A small servo motor turns a robot's forearm gear through a toothed belt. This is the driven pulley. The datum is the gear shaft's axis on the face of the plate that holds the shaft's bearing, z outward.

- Belt HTD 225-5M, 9 mm wide, its middle at z 18.5. The motor's pulley has 24 teeth, stands 47.4 mm away, and keeps the belt from drifting toward the plate only.
- Shaft: 25 mm outside and 20.6 mm inside, ending at z 24.5. Two flats at right angles lie 11.7 mm from its axis, from z 10.5 to the end.
- Four leads pass through the shaft in a tube of 17.5 mm.
- A sheet guard stands at z 28 and 26.8 mm below the axis.
- Peak torque 1.1 N m, both ways, at 5,000 rpm.
- 1,500 needed each year.

Belt length and distance settle the teeth: 225 − 2 × 47.4 leaves 130 mm for half of each pulley, or 52 teeth together, so this one has 28. It is turned from 6061-T6 and its grooves are milled. Aluminium keeps the fast shaft's inertia low, and the load is small.

The toothed width is 11 mm for a 9 mm belt. There is one flange, 2 mm thick, on the outer side. The motor's pulley guards the other side, so the belt is trapped between the two, and this pulley still slides on from outside.

The shaft's wall is only 2.2 mm, too thin for a keyway. Two M4 set screws bear on its flats instead; at the shaft's surface 1.1 N m is 88 N. They sit in the middle of the teeth, and being 6 mm long they end below the groove roots, clear of the belt. The flange is 48.4 mm across and clears the guard by 2.6 mm.

The model, in FreeCAD:

```python
"""J4 pulley, drawn from its flange: z = 0 is the flange's outer face, at z 26 from the bearing's plate, and z points to that plate."""

import math
import FreeCAD as App
import Part
from FreeCAD import Vector

X = Vector(1, 0, 0)
Y = Vector(0, 1, 0)
Z = Vector(0, 0, 1)
LEAD = 0.5  # lead-in chamfer of bores and shaft ends

KEY_PLAY = 0.3
SHAFT4_D = 25
BELT_PITCH = 5
BELT_LINE = 0.57
LARGE_TEETH = 28
GROOVE = (3.3, 2.2)
PULLEY_W = 11
PULLEY_RIM = (2, 2.5)


def turn(outline):
    """Revolves (radius, height) corners about z."""
    points = [Vector(x, 0, z) for x, z in outline]
    half = Part.Face(Part.makePolygon(points + points[:1]))
    return half.revolve(Vector(0, 0, 0), Z, 360)


def keyway(key, z):
    return Part.makeBox(key[1] + KEY_PLAY, key[0], z[1] - z[0], Vector(0, -key[0] / 2, z[0]))


def pulley_r(teeth):
    return teeth * BELT_PITCH / math.pi / 2 - BELT_LINE


def pulley_blank(teeth, bore):
    r, (t, rim) = pulley_r(teeth), PULLEY_RIM
    return [(bore / 2 + LEAD, 0), (r + rim, 0), (r + rim, t), (r, t), (r, t + PULLEY_W), (bore / 2 + LEAD, t + PULLEY_W), (bore / 2, t + PULLEY_W - LEAD), (bore / 2, LEAD)]


def groove(x, width, z, height):
    """A slot along x, centred at x, its end centres a width apart."""
    h = width / 2
    a, b = Vector(x - h, -h, z), Vector(x + h, -h, z)
    c, d = Vector(x + h, h, z), Vector(x - h, h, z)
    outline = Part.Wire([
        Part.LineSegment(a, b).toShape(),
        Part.Arc(b, Vector(x + width, 0, z), c).toShape(),
        Part.LineSegment(c, d).toShape(),
        Part.Arc(d, Vector(x - width, 0, z), a).toShape(),
    ])
    return Part.Face(outline).extrude(Vector(0, 0, height))


PULLEY_SET_D, PULLEY_L = 4, PULLEY_RIM[0] + PULLEY_W


def pulley_sets(key):
    """Where its set screws lie: one opposite the key, or on the thin J4 shaft two on flats."""
    return [(Vector(0, 0, PULLEY_L - PULLEY_W / 2), out) for out in ([-X] if key else [X, Y])]


teeth = LARGE_TEETH
bore = SHAFT4_D
key = None

r, (width, depth) = pulley_r(teeth), GROOVE
p = turn(pulley_blank(teeth, bore))

slot = groove(r - depth + width, width, PULLEY_RIM[0], PULLEY_W)
p = p.cut([slot.rotated(Vector(0, 0, 0), Z, i * 360 / teeth) for i in range(teeth)])
p = p.removeSplitter()

if key:
    p = p.cut(keyway(key, (0, PULLEY_L)))
for at, out in pulley_sets(key):
    p = p.cut(Part.makeCylinder(PULLEY_SET_D / 2, r + 1, at, out))

result = p.removeSplitter()
Part.show(result)
```
